Two parallel arms guide the top of a pallet truck's fork frame, and this part must make them swing as one. Each arm is a pair of 8 mm steel plates, whose inner faces lie 135 and 164.5 mm from the truck's middle; the arms' pins are 135 mm apart, and the part joins the plates halfway between them, through holes that can be cut to suit. When a load sits 50 mm off centre, it pushes one arm's end up and the other's down with 2.4 kN each. In the lowest position a fixed plate stands 25 mm ahead of the part's axis, and an inductive switch with 8 mm range, its face 23 mm below the axis, has to detect it. It is an indoor truck, built 300 times a year.

The load twists this part: 2.4 kN × 135 mm = 324 N m. A closed tube is the lightest section for torsion, and it can pass through all four plates and be welded to each.

Switch and plate limit the radius to less than 23 mm. A 42 mm tube clears the switch by 2 mm, well within its range, and the plate by 4 mm. With a 5 mm wall the shear stress is 324,000 × 21 / 202,500 = 34 MPa. Over the 307 mm between the arms it twists 0.35°, so one arm's end leads the other by 0.8 mm.

The outermost plate faces are 345 mm apart. At 360 mm the tube stands 7.5 mm proud at each end, which gives room for a fillet weld outside. S355 tube, sawn square, needs no machining.

The model, in OpenSCAD:

```openscad
// Link tube, along z from one end; the truck's middle is at z = 180.

$fn = 96;

link_tube = [42, 5, 360];  // diameter, wall, length
eps = 0.01;

module tube(d, wall, length) {
    difference() {
        cylinder(d = d, h = length);
        translate([0, 0, -eps])
            cylinder(d = d - 2 * wall, h = length + 2 * eps);
    }
}

tube(link_tube[0], link_tube[1], link_tube[2]);
```
